- The part closes the underside of a drone's tapering tail boom, from the joint with the cabin to the tail post.
- Datum: the joint, at the bottom edge of the boom's sides. From there the bottom edge rises aft at 5°.
- The sides' outer faces are 115.3 mm apart at the joint and 26.9 mm apart at the post's rear face, 505 mm aft. Each carries 0.1 mm of film.
- Glue faces: the sides' edges, a 6 mm square longeron inside each, and the post.
- The rudder swings 1.5 mm behind the post and hangs lower than this part, so nothing may project aft.
- Load: a side gust on the fin twists the boom with about 5 N m.
- Grass, dew and dust; 200 a year.

With an open bottom the boom would twist easily, because two sides and a deck don't make a closed tube. A glued plywood sheet closes it.

It can be thin. Near the tail the boom encloses about 43 × 80 mm, so 5 N m gives a shear flow of 5,000 / (2 × 3,440) = 0.7 N/mm. In a 1 mm sheet that is 0.7 MPa. Extra weight this far aft would also upset the balance.

The shape is a plain trapezium cut by laser, 507 mm long on the slope, 115.5 mm wide in front and 27.1 mm behind. That covers the film's edges on both sides. It starts 0.3 mm behind the joint and ends 0.2 mm short of the post's rear face, clear of the rudder. It has no openings, and paint seals the outside.

The part in FreeCAD (millimetres):

```python
"""Boom floor, drawn flat: x forward from its front edge, which lies 0.3 mm behind the joint, z up from its glued upper face.

On the drone it rises aft at 5°. SEAM_X (the joint) and the other stations count forward from the wing's leading edge.
"""

import math
import FreeCAD as App
import Part
from FreeCAD import Vector


def tan(angle):
    return math.tan(math.radians(angle))


def cos(angle):
    return math.cos(math.radians(angle))


SIDES = (1, -1)  # left, right
DECK_T = 1
FILM = 0.1
HALF = 76
KNEE_X = -335
SEAM_X = -685
KEEL_SLOPE = 5
CABIN_TAPER = 3
BOOM_TAPER = 5
SEAM_HALF = HALF - (KNEE_X - SEAM_X) * tan(CABIN_TAPER)
HINGE_GAP = 0.75
TAIL_X = -1191
POST_X = TAIL_X + HINGE_GAP


def beam(x):
    """Half the width over the fuselage sides."""
    return HALF - max(0, KNEE_X - x) * tan(CABIN_TAPER) if x >= SEAM_X else SEAM_HALF - (SEAM_X - x) * tan(BOOM_TAPER)


front = SEAM_X - 0.3
rear = POST_X + 0.2
angle = KEEL_SLOPE
t = -DECK_T

xs = [front, rear]
points = [Vector((x - front) / cos(angle), s * (beam(x) + FILM), 0) for s in SIDES for x in xs[::s]]
outline = Part.makePolygon(points + points[:1])

result = Part.Face(outline).extrude(Vector(0, 0, t))
Part.show(result)
```
